- Sits on the shaft of a small DC motor and drives a face gear at right angles.
- Distances run forward from the motor's front face, along its axis.
- Motor shaft: plain steel, 2 mm, ending at 8.4. The motor's nose takes the first 1.7 mm.
- Face gear: 28 teeth, module 0.5, 20°, ratio 28:9. Its teeth cross the shaft between 6.3 and 7.2; their tips lie 1.95 mm from the motor's axis and their roots 3.15 mm.
- The motor goes in last, pinion first, through a 6.25 mm hole, and the teeth must find their mesh blind.
- 9,600 rpm unloaded, either way; 2 mN m at stall.
- No glue. Shaft and bore both vary, and it must not slip.
- 1,000,000 a year.

Nine teeth follow from the ratio. With a profile shift of 0.5 they escape undercut, and the tip diameter of 5.8 mm still passes the 6.25 mm hole. Tips and roots each clear the face gear by 0.25 mm.

The grip is the delicate part. Between the 2 mm shaft and the 3.4 mm root circle there is only 0.7 mm of wall, and a heavy press fit could split it. The bore is therefore just 0.01 mm tight, with three small crush ribs that reach in to 1.86 mm across. If the bore comes out 0.1 mm too wide, they still grip. They stand under teeth, where the wall is thickest.

The pinion is moulded in acetal and is 5 mm long. Flush with the shaft's end it covers 3.4 to 8.4, well past the face gear's teeth on both sides. The leading tooth ends are chamfered to find their mesh.

The model, in CadQuery:

```python
"""Motor pinion. Z runs forward along the shaft; z = 0 is the end toward the motor, 3.4 from the motor's front face."""

from math import acos, cos, pi, radians, sin, tan
import cadquery as cq

PINION_PRESS, PINION_CRUSH, PINION_RIBS = 0.01, 0.14, 3  # its bore, and the ribs that still grip when that comes out 0.1 too wide: 1% of strain in all
SEAT_RIB_R = 0.12
LEAD_IN = 0.3
MODULE, PRESSURE_ANGLE = 0.5, 20
BACKLASH, ROOT_ROUND = 0.1, 0.15
MOTOR_PINION = (9, 0.5, 5.8, 3.4)
MOTOR_SHAFT_D = 2
MOTOR_PINION_LENGTH = 5


def slope(angle):
    return tan(radians(angle))


def polar(r, angle):
    return r * cos(angle), r * sin(angle)


def ribbed_seat(d, length, play, crush, ribs):
    """The core of a seat for a pin of diameter d, with ribs along it that the lead-in ramps."""
    mouth_r = (d + play) / 2 + LEAD_IN
    rib_cuts = (
        cq.Workplane("XY")
        .polarArray((d - crush) / 2 + SEAT_RIB_R, 0, 360, ribs)
        .circle(SEAT_RIB_R)
        .extrude(length)
    )
    lead_in = (
        cq.Workplane("XZ")
        .polyline([(0, 0), (mouth_r, 0), (mouth_r - 2 * LEAD_IN, 2 * LEAD_IN), (0, 2 * LEAD_IN)])
        .close()
        .revolve(360, (0, 0, 0), (0, 1, 0))
    )
    return cq.Workplane("XY").circle((d + play) / 2).extrude(length).cut(rib_cuts).union(lead_in)


def involute(angle):
    return tan(angle) - angle


def half_tooth(gear, r):
    """Half the angle that a tooth takes up at radius r; each gear of a pair gives half the backlash."""
    teeth, shift, *_ = gear
    base_r = MODULE * teeth / 2 * cos(radians(PRESSURE_ANGLE))
    thickness = MODULE * (pi / 2 + 2 * shift * slope(PRESSURE_ANGLE)) - BACKLASH / 2
    return thickness / (MODULE * teeth) + involute(radians(PRESSURE_ANGLE)) - involute(acos(min(base_r / r, 1)))


def gear_outline(gear):
    """Involute spur gear with round roots and a tooth on +X."""
    teeth, _, tip_d, root_d = gear
    root_r = root_d / 2
    foot_r = root_r + ROOT_ROUND
    flank_r = MODULE * teeth / 2 * cos(radians(PRESSURE_ANGLE))
    radii = [flank_r + (tip_d / 2 - flank_r) * (k / 4) ** 1.5 for k in range(5)]
    foot, pitch = half_tooth(gear, foot_r), 2 * pi / teeth
    outline = cq.Workplane("XY").moveTo(*polar(foot_r, -foot))
    for tooth in range(teeth):
        middle = tooth * pitch
        rising = [polar(r, middle - half_tooth(gear, r)) for r in radii]
        falling = [polar(r, middle + half_tooth(gear, r)) for r in reversed(radii)]
        outline = (
            outline.lineTo(*rising[0])
            .spline(rising[1:], includeCurrent=True)
            .threePointArc(polar(tip_d / 2, middle), falling[0])
            .spline(falling[1:], includeCurrent=True)
            .lineTo(*polar(foot_r, middle + foot))
            .threePointArc(polar(root_r, middle + pitch / 2), polar(foot_r, middle + pitch - foot))
        )
    return outline.close()


pinion = gear_outline(MOTOR_PINION).extrude(MOTOR_PINION_LENGTH)

# The tooth ends that slide into the face gear are chamfered
tip_r = MOTOR_PINION[2] / 2
tooth_chamfer = (
    cq.Workplane("XZ")
    .polyline([
        (tip_r - 2 * LEAD_IN, MOTOR_PINION_LENGTH),
        (tip_r + LEAD_IN, MOTOR_PINION_LENGTH - 3 * LEAD_IN),
        (tip_r + LEAD_IN, MOTOR_PINION_LENGTH),
    ])
    .close()
    .revolve(360, (0, 0, 0), (0, 1, 0))
)
pinion = pinion.cut(tooth_chamfer)

# The crush ribs stand under teeth
pinion = pinion.cut(ribbed_seat(MOTOR_SHAFT_D, MOTOR_PINION_LENGTH, -PINION_PRESS, PINION_CRUSH, PINION_RIBS))

result = pinion
```
